Six of these hold the two halves of a robot's plastic base cover, which a technician takes off and slides back on. 360 are needed a year.

- Datum: top of the chassis plate, directly under the point where a cover screw's head meets the cover's outside.
- That point is 20 mm up. The cover's wall is 2.7 mm thick there and leans inward by 6.8°.
- The cover screw is an M5, square to the wall, and is undone often.
- The chassis has M4 threads 18 and 32 mm inward from the datum, on a tab 32 mm wide.
- The wall must slide past without scraping.
- Load: a cover half of about 1 kg and the tug of a hand. Kicks are taken elsewhere.
- Indoors, near the floor, with some damp from mopping.

The wall leans, so a plain right angle would touch it along one edge only. The bracket is a 16 mm strip of 3 mm S235 with its tab bent to the same 6.8°. The tab stands 0.25 mm behind the wall, which lets the cover slide on, and the screw then pulls the two together.

A 6.4 mm hole takes an M5 clinch nut. Steel threads outlast repeated opening, and the technician needs no second spanner. The hole leaves 4.8 mm of sheet on each side. The tab ends about 28 mm up, 8 mm past the screw's axis.

The foot reaches 39 mm inward, with two 4.5 mm holes in line, so the bracket cannot turn on one screw. Laser cutting and a single bend suit a few hundred a year without a press tool. Tumbling takes off the burrs and zinc protects it from damp.

The model, in CadQuery:

```python
"""Cover bracket."""

import math
import cadquery as cq

BASE_WALL = 2.7
COVER_SCREW_Z = 92
COVER_LEAN, COVER_PLAY, COVER_TAB, COVER_FEET = 6.8, 0.25, 16, (18, 32)  # brackets
CLEAR = {2.5: 2.9, 3: 3.4, 4: 4.5, 5: 5.5, 6: 6.6, 8: 9}
BEND_R = {2: 2, 3: 4}  # by sheet thickness
CLINCH = {3: (4.2, 6.3, 1.5), 4: (5.4, 7.9, 2), 5: (6.4, 8.7, 2)}  # self-clinching nuts: hole, across, high
CHASSIS_Z = 67
CHASSIS_T = 5
FLOOR_Z = CHASSIS_Z + CHASSIS_T
LINK_T = 3

lean = math.radians(COVER_LEAN)
COVER_SCREW = cq.Plane(
    origin=(0, 0, COVER_SCREW_Z - FLOOR_Z), xDir=(1, 0, 0), normal=(0, math.cos(lean), math.sin(lean))
)  # from its bracket's foot

seat = cq.Workplane(COVER_SCREW).workplane(offset=-BASE_WALL - COVER_PLAY).plane
top = seat.toWorldCoords((0, -COVER_TAB / 2, 0))
top_inner = seat.toWorldCoords((0, -COVER_TAB / 2, -LINK_T))
heel = top.y + top.z * math.tan(lean)
heel_inner = heel - LINK_T * math.tan((math.pi / 2 + lean) / 2)
toe = -COVER_FEET[1] - 7

bracket = (
    cq.Workplane("YZ")
    .polyline([
        (toe, 0),
        (heel, 0),
        (top.y, top.z),
        (top_inner.y, top_inner.z),
        (heel_inner, LINK_T),
        (toe, LINK_T),
    ])
    .close()
    .extrude(COVER_TAB / 2, both=True)
    .edges(cq.selectors.NearestToPointSelector((0, heel_inner, LINK_T)))
    .fillet(BEND_R[LINK_T])
    .edges(cq.selectors.NearestToPointSelector((0, heel, 0)))
    .fillet(BEND_R[LINK_T] + LINK_T)
)

foot_holes = (
    cq.Workplane("XY")
    .pushPoints([(0, -y) for y in COVER_FEET])
    .circle(CLEAR[4] / 2)
    .extrude(LINK_T)
)
nut_hole = cq.Workplane(seat).circle(CLINCH[5][0] / 2).extrude(-LINK_T)

result = bracket.cut(foot_holes).cut(nut_hole)
```
